- Links the hand grip of a lubrication pump to the steel block that turns on the pivot.
- Datum: the floor and axis of the block's socket, which is 9.6 mm wide and 21 mm deep. The pivot lies 18 mm behind the floor.
- Two 3 mm spring pins cross the socket parallel to the pivot, 5.5 and 13.5 mm from the floor.
- The grip's middle must lie 84.7 mm along the socket's axis and 97.9 mm to the tank's side of it, with the grip's own axis at 63.5° to the socket's.
- The grip is 48 mm long with an M10 thread, and tightens against the rod's end 25 mm inside its mouth.
- Load: a one-handed pull of 150 N at the grip's middle, along its arc, a few times a day.
- Coolant splash, chips and oily hands.
- Yearly need: 10,000.

The 9.6 mm socket takes 9.5 mm bar, and bending is worst at its mouth. The pull acts 114 mm from the mouth, so 150 × 114 = 17,100 N mm. On 9.5 mm bar that gives 17,100 / 85 = 201 MPa, which plain C45 carries without heat treatment.

One bend in round bar reaches the grip's position, with no joint to work loose. The bend turns 63.5° on a 20 mm radius, about twice the diameter. It starts 23.5 mm from the end, so 2.5 mm of straight rod stands outside the socket and the rod can reach its floor. A 98 mm straight arm follows.

The two 3 mm cross holes run along the neutral axis of the bending and cost only about 5% of the stiffness there. Turned a quarter round, they would cut the most stressed fibres.

The last 24 mm carries a rolled M10 thread. Its crests stand proud of the bar, which rolling can do and cutting cannot. Plating protects the rod from splash.

The model, in FreeCAD:

```python
"""Lever rod."""

import FreeCAD as App
import Part
from FreeCAD import Vector

IN = 25.4
SOCKET_L = 21
SPRING_PIN_D = 3
SPRING_PINS_DOWN = (7.5, 15.5)
ROD_D = 3 / 8 * IN
ROD_SHANK, ROD_BEND, ROD_BEND_R, ROD_ARM = 23.5, 63.5, 20, 98
ROD_THREAD_D = 10
ROD_THREAD_L = 24
BEND_CENTER = Vector(-ROD_BEND_R, 0, ROD_SHANK)
BEND_TURN = App.Rotation(Vector(0, 1, 0), -ROD_BEND)
DOWN = BEND_TURN.multVec(Vector(0, 0, -1))
ROD_TIP = BEND_CENTER + BEND_TURN.multVec(Vector(ROD_BEND_R, 0, ROD_ARM))

shank = Part.makeCylinder(ROD_D / 2, ROD_SHANK)
section = Part.Face(Part.Wire(Part.makeCircle(ROD_D / 2, Vector(0, 0, ROD_SHANK))))
bend = section.revolve(BEND_CENTER, Vector(0, -1, 0), ROD_BEND)
arm = Part.makeCylinder(ROD_D / 2, ROD_ARM, ROD_TIP, DOWN)
thread = Part.makeCylinder(ROD_THREAD_D / 2, ROD_THREAD_L, ROD_TIP, DOWN)
rod = shank.multiFuse([bend, arm, thread]).removeSplitter()

for down in SPRING_PINS_DOWN:
    rod = rod.cut(Part.makeCylinder(
        SPRING_PIN_D / 2, ROD_THREAD_D,
        Vector(0, -ROD_THREAD_D / 2, SOCKET_L - down), Vector(0, 1, 0)))

result = rod
Part.show(result)
```
